A pipette stand's rotor needs a fixed upright to turn on, and the upright also has to show above the glass. All heights are from the bench.

The base has a polypropylene socket with a taper of 1 in 20 on the diameter: 17.97 mm across at 7.5 mm, where your lower end should sit, and 18.82 mm at 24.5 mm. Above that it opens to 20 mm. The joint is made and parted by hand. The rotor has two 20 mm holes, at 31.5 and 209.5 mm, and must turn freely and lift off upward. The top ends at 464 mm and is closed by a bought plug that we'll pick to suit.

Expect 10 N sideways in opposite directions at the two holes, a 5 N push at the top, and a 23 N pull when the full stand is lifted by it. It gets bleach, ethanol and 121 °C steam. Yearly need: 20,000.

A plain tube does this job. Moulding one 456.5 mm long would need a slender core of the same length, so I saw it from extruded polypropylene tube, which also grows with the socket as they warm.

The outside is 19 mm, which leaves 1 mm of play in the rotor's holes and lets the rotor slide off over the top. The foot is turned to the socket's taper over 20 mm, down to 18 mm at the end, with a 0.3 mm chamfer to start it. That is 0.03 mm over the socket, so it wedges when pushed by hand.

The wall is 2 mm. A 5 N push at the top gives 5 × 440 / 394 = 5.6 MPa at the socket, well within the plastic's strength. The top does move about 28 mm under that push, which I accept since nothing runs on it up there. The upper end stays as sawn, under the plug.

The model, in build123d:

```python
"""Post; z = 0 is its lower end, 7.5 mm above the bench."""

from build123d import *

EDGE = 0.3
TAPER, TAPER_L = 1 / 20, 20  # on the diameter
POST_D, POST_L = 19, 456.5
POST_BORE = 15


def taper_r(d, z):
    """The radius of a tube's taper, z from its end."""
    return (d - (TAPER_L - z) * TAPER) / 2


def spigot(d):
    """The chamfered, tapered end of a tube as (r, z)."""
    return [(taper_r(d, EDGE) - EDGE, 0), (taper_r(d, EDGE), EDGE), (d / 2, TAPER_L)]


bore = POST_BORE / 2
with BuildPart() as post:
    with BuildSketch(Plane.XZ):
        Polygon((bore, 0), *spigot(POST_D), (POST_D / 2, POST_L), (bore, POST_L), align=None)
    revolve(axis=Axis.Z)

result = post.part
```
